- Stationary core of a drone motor: it carries the wound stator and the rotor's bearings, and bolts to the arm.
- Datum: centre of the mounting face, z up.
- Arm: 5 mm thick, with three holes at 90 degree spacing on a 16 mm circle for M3 x 8 screws from below.
- Stator: bore 10.64 mm, core from z 7 to 14. Its coils reach down to z 5.4.
- Two ball bearings, 4 x 9 x 4 mm, at z 1.4 to 5.4 and 11.3 to 15.3. The shaft's end is reached from below.
- The rotor's rim, 27.9 mm in diameter, turns above z 5.3.
- Loads: 18 N upward, 0.19 N m peak torque, 36,000 rpm.
- The wires may need to leave in any of four directions.
- Outdoors; 12,000 a year.

At 36,000 rpm the two bearings must share one axis. I turn both seats in a single chucking, in 7075, and mill the feet afterwards. The seats are 8.99 mm for a light press. A 7.8 mm land between them stops both outer rings.

The post is 10.6 mm in diameter, which leaves 0.8 mm of wall round the upper bearing and 0.02 mm a side for the stator's adhesive. A 12 mm shoulder at z 7 sets the stator's height.

Four feet carry M3 threads, so the base fits the three holes in any quarter turn. Peak torque puts only 0.19 / 0.008 / 3 = 8 N on each screw. The feet are 4 mm high: the screws engage 3 mm, and the coils stay 1.4 mm above.

CAD program (build123d, mm):

```python
"""Motor base."""

from math import hypot
from build123d import *

MOTOR_PCD = 16
FOOT_D, FOOT_H, WAIST_D = 5.6, 4, 13
SHOULDER_D, POST_D, POST_TOP = 12, 10.6, 15.3
BEARING_OD = 9
BEARING_W = 4
LAND_D, LOWER_BEARING = 7.8, 1.4
SEAT_D = BEARING_OD - 0.01  # N7
UPPER_BEARING = POST_TOP - BEARING_W
STATOR_Z = 7
LEAD_IN = 0.3


def turned(profile):
    """A solid of revolution about z from (radius, height) corners."""
    with BuildPart() as part:
        with BuildSketch(Plane.XZ):
            Polygon(*profile, align=None)
        revolve(axis=Axis.Z)
    return part.part


def base_outline():
    with BuildSketch() as outline:
        Circle(WAIST_D / 2)
        with PolarLocations(MOTOR_PCD / 2, 4, 45):
            Circle(FOOT_D / 2)
        fillet([v for v in outline.vertices() if abs(hypot(v.X, v.Y) - WAIST_D / 2) < 0.01 and abs(v.Y) > 0.01], 1.7)
    return outline.sketch


seat, land = SEAT_D / 2, LAND_D / 2
with BuildPart() as base:
    extrude(base_outline(), FOOT_H)
    add(turned([(0, 0), (SHOULDER_D / 2, 0), (SHOULDER_D / 2, STATOR_Z), (POST_D / 2, STATOR_Z), (POST_D / 2, POST_TOP - LEAD_IN), (POST_D / 2 - LEAD_IN, POST_TOP), (0, POST_TOP)]))
    add(turned([(0, 0), (seat + LEAD_IN, 0), (seat, LEAD_IN), (seat, LOWER_BEARING + BEARING_W), (land, LOWER_BEARING + BEARING_W), (land, UPPER_BEARING),
                (seat, UPPER_BEARING), (seat, POST_TOP - 0.2), (seat + 0.2, POST_TOP), (0, POST_TOP)]), mode=Mode.SUBTRACT)
    with PolarLocations(MOTOR_PCD / 2, 4, 45):
        Hole(3 / 2)  # M3

result = base.part
```
